A yarn winder's turning arm has a level bar and a sloping part that carries the tilted bobbin. You design the sloping part. Datum: the main axis at the bar's underside; X points along the bar, away from the bobbin. Sizes in mm.

The beech bar is 45 wide and 22 thick. Its end face slopes at 45°, from X −1.4 at the underside to −23.4 at the top. Two 8 × 35 dowels cross that face level, half in each part, centred at X −12.4, Y ±14, height 11. A pulley, Ø44, lies flat against the underside; its spigot, Ø19.9, rises 4.5 on the main axis.

The bobbin's pin stands at X −70.7, height 69.3, leaning 45° towards the main axis. Its knurled end is Ø12.1 × 18. A Ø116 flange spins 12 above the pin's seat.

Worst load: 20 N sideways on the bobbin, 200 up the pin's axis. 3,000 a year.

The pin leans 45° and so does the bar's end face, so one flat face can serve both. I make the part a straight beech plank, 45 × 22 mm, whose upper face carries the pin and is glued to the bar over its last 31 mm. The grain runs along the slope; a bent arm from one board would have short grain here.

The lower end is cut at 45°, level with the bar's underside, and gives the pulley a flat seat. A notch of 10 mm radius clears its spigot.

The pin's hole is 12 mm wide and 19 mm deep, which leaves 3 mm of wood below. The plank runs on 22 mm past the pin, with corners of 20 mm radius. Two 8.1 mm holes take the dowels with glue.

Bending gives at most 20 × 280 / 3,630 = 1.5 MPa in the full section. The pin presses its hole harder, with about 6.5 MPa; that needs a test.

The model, in OpenSCAD:

```openscad
// Arm riser. Lies along X, with its upper face at z = 0 and the pin's hole at the origin.

$fn = 96;

DOWEL_D = 8;
DOWEL_L = 35;
DOWEL_Y = 14;
GLUE = 0.1;
CONE_H = 26;
CONE_Z = 102;
TILT = 45;  // of the bobbin's pin, and of the flank of the fixed cone on which its flange rolls
ARM_W = 45;
ARM_T = 22;
ARM_Z = 70;
ARM_CORNER = 20;
RISER_END = 22;
SPIGOT_D = 20;
FLANGE_D = 116;
FLANGE_T = 16;
FLANGE_DROP = 14;  // down the cone's flank from its tip
FLANGE_GAP = 12;  // above the riser
PIN_TANG_D = 12;
PIN_TANG_L = 18;
SIN = sin(TILT);
COS = cos(TILT);
CROSS_Z = CONE_Z + CONE_H + FLANGE_D / 2 / SIN;
FLANGE_S = FLANGE_D / 2 * COS / SIN + FLANGE_DROP + FLANGE_T;
RISER_S = FLANGE_S + FLANGE_GAP;
TOE_X = ((CROSS_Z - ARM_Z) * COS - RISER_S) / SIN;  // where the scarf meets the arm's underside
TOE_U = TOE_X * COS + (CROSS_Z - ARM_Z) * SIN;  // the same edge, down the riser from the pin
SCARF_X = TOE_X - ARM_T / 2 * COS / SIN;
DOWEL_DEPTH = DOWEL_L / 2 + 1;
eps = 0.01;

// the bar's frame, seen from the riser
module bar_frame() {
    translate([(CROSS_Z - ARM_Z) * SIN, 0, RISER_S - (CROSS_Z - ARM_Z) * COS])
        rotate([0, -TILT, 0])
            children();
}

// notch for the pulley's spigot
module notch() {
    bar_frame()
        cylinder(d = SPIGOT_D, h = 2 * ARM_T, center = true);
}

module dowel_holes() {
    bar_frame()
        for (y = [-DOWEL_Y, DOWEL_Y])
            translate([SCARF_X, y, ARM_T / 2])
                rotate([0, 90, 0])
                    cylinder(d = DOWEL_D + GLUE, h = 2 * DOWEL_DEPTH, center = true);
}

// outline from above, rounded at the pin's end
module plan() {
    hull() {
        for (side = [-1, 1])
            translate([ARM_CORNER - RISER_END, side * (ARM_W / 2 - ARM_CORNER)])
                circle(r = ARM_CORNER);
        translate([0, -ARM_W / 2])
            square([TOE_U + eps, ARM_W]);
    }
}

// outline from the side, with the scarf at the toe
module profile() {
    polygon([
        [-RISER_END - eps, 0],
        [-RISER_END - eps, -ARM_T],
        [TOE_U - ARM_T * COS / SIN, -ARM_T],
        [TOE_U, 0]
    ]);
}

module riser() {
    difference() {
        intersection() {
            rotate([90, 0, 0])
                linear_extrude(height = ARM_W + 2 * eps, center = true)
                    profile();
            translate([0, 0, -ARM_T - eps])
                linear_extrude(height = ARM_T + 2 * eps)
                    plan();
        }
        translate([0, 0, -PIN_TANG_L - 1])
            cylinder(d = PIN_TANG_D, h = PIN_TANG_L + 1 + eps);
        notch();
        dowel_holes();
    }
}

riser();
```
